This is the tilting head of a robot's wrist: it swings in a fork and holds the motor that turns the tool. Datum: the tilt axis along y, the tool toward -z.

- The fork's cheeks are 80 mm apart.
- At y -33 a reducer's output drives it: Ø52 register, eight M4 threads on 30.
- At y +38 a hollow trunnion carries it: Ø40 spigot, four M4 screws on 50. Wires enter there.
- Tool motor: 40 mm square, Ø30 pilot, four M4 threads on 46, face at z -40, rear end at z 60.
- Tool reducer below, at z -53: Ø36 spigot, six M4 screws on 65, Ø73 flange.
- A cap closes the top at z 45 with four M3 screws on 67.

Tilt torque peaks at 51 N m; the tool face, at z -104.5, takes 120 N. Powder outside. 300 a year.

The motor decides the shape. Its rounded corners need 52.4 mm, so the head is a 76 mm cylinder with a 56 mm bore, and the 10 mm wall takes the screws at both ends. It is A356, sand cast round one core, heat treated to T6 and milled from four sides. Flat bosses at y ±38 leave 2 mm to each cheek.

The trunnion's 40 mm bore runs right across to a 4.5 mm web in front of the reducer's output. The eight output screws go in through it, before the motor is fitted, and bear on that web. At about 4 kN each they hold 8 × 4,000 × 0.15 × 0.015 = 72 N m by friction, against 51. Later the same bore brings in the wires.

Below the motor, 13 mm of metal carries the pilots of motor and reducer on one line.

The model, in FreeCAD:

```python
"""Head."""

import math
import FreeCAD as App
import Part
from FreeCAD import Vector

LEAD_IN = 0.5
STOCK = 2.5
MARK_W, MARK_DEPTH = 2, 1.5  # the two zero marks of an axis lie in line, and take one gauge key
PITCH = {3: 0.5, 4: 0.7, 5: 0.8, 6: 1, 8: 1.25, 10: 1.5, 12: 1.75, 16: 2}
TAP_DRILL = {3: 2.5, 4: 3.3, 5: 4.2, 6: 5, 8: 6.8, 10: 8.5, 12: 10.2}
CLEARANCE = {3: 3.4, 4: 4.5, 5: 5.5, 6: 6.6, 8: 9, 10: 11, 12: 13.5, 16: 18}
COUNTERBORE = {3: 6.5, 4: 8, 5: 10, 6: 11, 8: 14.5, 10: 17.5, 12: 20}
# AC servo motor 100 W 220 V 0.32 N m 3000 rpm, frame 40
J6_MOTOR_PILOT, J6_MOTOR_CIRCLE, J6_MOTOR_SCREW = 30, 46, 4
# strain wave reducer, flat unit 20, 80 to 1, 24 N m
J5_GEAR_FLANGE, J5_GEAR_OUT, J5_GEAR_FACE = 6, 52, 25
J5_GEAR_OUT_CIRCLE, J5_GEAR_OUT_COUNT, J5_GEAR_OUT_SCREW = 30, 8, 4
# strain wave reducer, high-torque unit 14, 50 to 1, 7 N m
J6_GEAR_CIRCLE, J6_GEAR_COUNT, J6_GEAR_SCREW = 65, 6, 4
J6_PILOT = 36
WRIST_FLOOR = 52
HEAD_R, HEAD_TOP, HEAD_END, HEAD_BORE, HEAD_HALF, HEAD_BOSS_R, J6_MOTOR_Z = 38, 45, -53, 56, 38, 34, -40
TRUNNION_SPIGOT = 40
TRUNNION_CIRCLE = 50
TAIL_CIRCLE = 67


def polar(r, angle):
    return r * math.cos(math.radians(angle)), r * math.sin(math.radians(angle))


def upright(x, y, z):
    return App.Placement(Vector(x, y, z), App.Rotation())


def near(x, y, z):
    return App.Placement(Vector(x, y, z), App.Rotation(Vector(1, 0, 0), 90))


def far(x, y, z):
    return App.Placement(Vector(x, y, z), App.Rotation(Vector(1, 0, 0), -90))


def under(x, y, z):
    return App.Placement(Vector(x, y, z), App.Rotation(Vector(1, 0, 0), 180))


def ring(place, circle, count, start=0):
    return [place * upright(*polar(circle / 2, start + 360 * k / count), 0) for k in range(count)]


def boss(place, d, height):
    """A cast boss that stands on the place, with draft."""
    cone = Part.makeCone(d / 2, d / 2 - height * math.tan(math.radians(2)), height)
    return cone.transformed(place.toMatrix())


def face_off(part, place, w, h):
    """Takes off all that stands above the place, over w x h."""
    box = Part.makeBox(w, h, 40, Vector(-w / 2, -h / 2, 0))
    return part.cut(box.transformed(place.toMatrix())).removeSplitter()


def bore(part, places, d, depth, rise=0):
    """Cuts a round hole down from each place."""
    tool = Part.makeCylinder(d / 2, depth + rise, Vector(0, 0, -depth))
    return part.cut([tool.transformed(place.toMatrix()) for place in places])


def seat(part, place, d, depth, rise=0, lead=0):
    part = bore(part, [place], d, depth, rise)
    if lead:
        cone = Part.makeCone(d / 2, d / 2 + lead, lead, Vector(0, 0, -lead))
        part = part.cut(cone.transformed(place.toMatrix()))
    return part


def tapped(part, places, m, depth):
    part = bore(part, places, m, depth)
    return bore(part, places, TAP_DRILL[m], depth + 3 * PITCH[m])


def clear(part, places, m, depth, sunk=0):
    if sunk:
        part = bore(part, places, COUNTERBORE[m], sunk)
    return bore(part, places, CLEARANCE[m], depth)


def mark(part, place, length):
    r = MARK_W / 2
    slot = Part.Wire([
        Part.LineSegment(Vector(0, -r, 0), Vector(length, -r, 0)).toShape(),
        Part.Arc(Vector(length, -r, 0), Vector(length + r, 0, 0), Vector(length, r, 0)).toShape(),
        Part.LineSegment(Vector(length, r, 0), Vector(0, r, 0)).toShape(),
        Part.Arc(Vector(0, r, 0), Vector(-r, 0, 0), Vector(0, -r, 0)).toShape(),
    ])
    tool = Part.Face(slot).extrude(Vector(0, 0, -MARK_DEPTH))
    return part.cut(tool.transformed(place.toMatrix()))


J5_OUTPUT_Y = J5_GEAR_FACE - J5_GEAR_FLANGE - WRIST_FLOOR
HEAD_WEB = -J5_OUTPUT_Y - HEAD_BORE / 2 - 0.5  # the J5 screws bear on a flat just outside the motor's room

head = Part.makeCylinder(HEAD_R, HEAD_TOP - HEAD_END, Vector(0, 0, HEAD_END))
for place in (near(0, 0, 0), far(0, 0, 0)):
    head = head.fuse(boss(place, 2 * HEAD_BOSS_R + 2, HEAD_HALF + STOCK)).removeSplitter()
for place in (near(0, -HEAD_HALF, 0), far(0, HEAD_HALF, 0)):
    head = face_off(head, place, 150, 150)

top = upright(0, 0, HEAD_TOP)
end = under(0, 0, HEAD_END)

# motor room
head = seat(head, top, HEAD_BORE, HEAD_TOP - J6_MOTOR_Z, 20, lead=LEAD_IN)
# reducer pilot
head = seat(head, end, J6_PILOT, 6.5, 20, lead=LEAD_IN)
# motor pilot
head = seat(head, under(0, 0, HEAD_END + 6.5), J6_MOTOR_PILOT, J6_MOTOR_Z - HEAD_END - 6, 20)
# J5 output pilot
head = seat(head, near(0, -HEAD_HALF, 0), J5_GEAR_OUT, HEAD_HALF + J5_OUTPUT_Y, lead=LEAD_IN)
# trunnion pilot
head = seat(head, far(0, HEAD_HALF, 0), TRUNNION_SPIGOT, HEAD_HALF - J5_OUTPUT_Y - HEAD_WEB, lead=LEAD_IN)
# J5 output screws
head = clear(head, ring(near(0, J5_OUTPUT_Y, 0), J5_GEAR_OUT_CIRCLE, J5_GEAR_OUT_COUNT, 22.5), J5_GEAR_OUT_SCREW, HEAD_WEB)
# trunnion screws
head = tapped(head, ring(far(0, HEAD_HALF, 0), TRUNNION_CIRCLE, 4, 45), 4, 8)
# reducer screws
head = tapped(head, ring(end, J6_GEAR_CIRCLE, J6_GEAR_COUNT), J6_GEAR_SCREW, 9)
# motor screws
head = clear(head, ring(end, J6_MOTOR_CIRCLE, 4, 45), J6_MOTOR_SCREW, J6_MOTOR_Z - HEAD_END, 6)
# cap screws
head = tapped(head, ring(top, TAIL_CIRCLE, 4, 45), 3, 7.5)
# J5 and J6 zero
quarter = App.Placement(Vector(0, 0, 0), App.Rotation(Vector(0, 0, 1), 90))
head = mark(head, quarter * under(HEAD_R - 3, 0, HEAD_END), 4)

result = head.removeSplitter()
Part.show(result)
```
